We need the panel that closes either side of a machine cabinet. One person must be able to take it off for service and hang it back without holding it while driving the screws.

Heights are from the floor; widths are from the middle of the side, seen from outside. The panel lies flat on a tube frame, between front and rear panels that leave 997 mm. The deck's underside is at 898 and the frame's underside at 92. Below the frame, at each end, a foot plate 150 long reaches down to 72 and should be hidden.

The frame has M5 threads at 460 either side, at heights 125 and 810, each up to 0.5 out of place. Its top rail has plain 5.5 holes at 350 either side, height 868. An earth lead with an M5 lug arrives inside, 200 to the left at height 230. Indoor use, wiped down often. Eight a year.

Sheet steel DC01, 1.5 thick, laser-cut, bent and painted, gives a panel of about 9.6 kg, which one person can lift.

The blank is 996 wide and ends at 897.5, so it has 0.5 mm of air at each side and under the deck. At the bottom, the middle is cut away and a lip 691 wide turns in under the frame, where it stiffens the long edge. The corners run on down to 72 as tabs and hide the foot plates.

Two 5 mm holes at height 868 take clinched studs. These slide into the frame's plain holes and carry the panel while its screws are out. A third such hole takes the earth stud. Its thread and the sheet round it on the inside are masked before painting, so that the lug sits on bare metal. The four screw holes are 6.6, which leaves an M5 screw 0.8 all round for the frame's errors. Two cut-outs of 80 x 50, at height 675 and 610 apart, take snap-in recessed pulls, so no handle sticks out into the gangway.

CAD program (build123d, mm):

```python
"""Side panel."""

from build123d import *

UP = (0, 0, 1)
BACK = (0, 1, 0)
RIGHT = (1, 0, 0)
HIGH = (Align.CENTER, Align.CENTER, Align.MAX)


def row(count, pitch):
    return [(k - (count - 1) / 2) * pitch for k in range(count)]


def at_z(points, z):
    return [(x, y, z) for x, y in points]


def plan(points):
    return [p[:2] for p in points]


SHEET_CLEAR = 6.6  # for M5, where a sheet meets threads in the welded frame
DEPTH = 1000
DECK = 900
SKIN = 1.5
DECK_T = 2
PANEL_LOW, PANEL_NOTCH, PANEL_TOP = 72, 90, DECK - DECK_T - 0.5
PANEL_EDGE, PANEL_ROWS = 40, (125, 810)  # panel screws, from the cabinet's corners and above the floor
PANEL_LIP = 20
PULL_CUT = (80, 50)
PULL_Z = 675
SIDE_PULLS = (-305, 305)
TUBE = 60
FRAME_TOP = DECK - DECK_T
FOOT_PLATE = 150
PANEL_STUDS, PANEL_EARTH = [(x, FRAME_TOP - TUBE / 2) for x in row(2, 700)], (-200, 230)


def facing(way):
    return Location(Plane((0, 0, 0), z_dir=way))


def holes(points, d, depth, way=UP):
    """Round holes into a face that looks along way. A thread is drawn at its major diameter."""
    if points:
        with Locations(*[Pos(*p) * facing(way) for p in points]):
            Cylinder(d / 2, depth, align=HIGH, mode=Mode.SUBTRACT)


def block(x, y, z, mode=Mode.ADD):
    """A box between two values on each axis; a single number is a width about zero."""
    x, y, z = (v if isinstance(v, tuple) else (-v / 2, v / 2) for v in (x, y, z))
    with Locations((min(x), min(y), min(z))):
        Box(abs(x[1] - x[0]), abs(y[1] - y[0]), abs(z[1] - z[0]), align=Align.MIN, mode=mode)


def pad(size, radius, z, at=(0, 0), mode=Mode.ADD):
    """A rounded rectangle between two heights."""
    with BuildSketch(Plane.XY.offset(min(z))) as outline:
        with Locations(at):
            RectangleRounded(*size, radius)
    extrude(outline.sketch, abs(z[1] - z[0]), mode=mode)


def outline(points, radius=0):
    """A polygon with its corners rounded; a third number is that corner's own radius."""
    with BuildSketch() as shape:
        Polygon(*plan(points), align=None)
        for x, y, r in [(*p, radius)[:3] for p in points]:
            if r:
                fillet(shape.vertices().sort_by_distance((x, y, 0))[0], r)
    return shape.sketch


def folded(points, t):
    """The section of a bent sheet. One face follows the points, the metal lies to their left, and the inner radius is t."""
    line = [Vector(p) for p in points]
    lefts = [Vector(0, 0, 1).cross(b - a).normalized() for a, b in zip(line, line[1:])]
    near, far = [], []
    for p, a, b in zip(line, [lefts[0], *lefts], [*lefts, lefts[-1]]):
        turn, q = a.cross(b).Z, p + (a + b) * t / (1 + a.dot(b))
        radii = (0, 0) if abs(turn) < 1e-6 else (2 * t, t) if turn > 0 else (t, 2 * t)
        near.append((p.X, p.Y, radii[0]))
        far.append((q.X, q.Y, radii[1]))
    return outline(near + far[::-1])


def sweep_along(axis, section, span, mode=Mode.ADD):
    """Extrudes a section between two values of an axis; it is drawn in (y, z) for X, in (x, z) for Y and in (x, y) for Z."""
    plane, way = {"X": (Plane.YZ.offset(span[0]), RIGHT), "Y": (Plane.XZ.offset(-span[0]), BACK), "Z": (Plane.XY.offset(span[0]), UP)}[axis]
    extrude(plane * section, span[1] - span[0], dir=way, mode=mode)


def panel_screws(span):
    return [(x, z) for x in row(2, span - 2 * PANEL_EDGE) for z in PANEL_ROWS]


def panel(width, span, pulls, screws):
    """A panel that pulls straight off, outward along Z; Y is the height above the floor. Its lower lip reaches under the frame, between two tabs that hide the foot plates."""
    half, relief = span / 2 - FOOT_PLATE - 3 * SKIN, PANEL_NOTCH + 4 * SKIN
    pad((width, PANEL_TOP - PANEL_LOW), 1, (0, SKIN), (0, (PANEL_TOP + PANEL_LOW) / 2))
    block(2 * half + 4, (PANEL_LOW, relief), (0, SKIN), Mode.SUBTRACT)
    sweep_along("X", folded([(relief, SKIN), (PANEL_NOTCH, SKIN), (PANEL_NOTCH, -PANEL_LIP)], SKIN), (-half, half))
    for x in pulls:
        pad(PULL_CUT, 3, (0, SKIN), (x, PULL_Z), Mode.SUBTRACT)
    holes(at_z(panel_screws(span) + screws, SKIN), SHEET_CLEAR, SKIN)
    holes(at_z([*PANEL_STUDS, PANEL_EARTH], SKIN), 5, SKIN)  # for clinched studs, flush under the paint


with BuildPart() as sheet:
    panel(DEPTH - 2 * SKIN - 1, DEPTH, SIDE_PULLS, [])

result = sheet.part
```
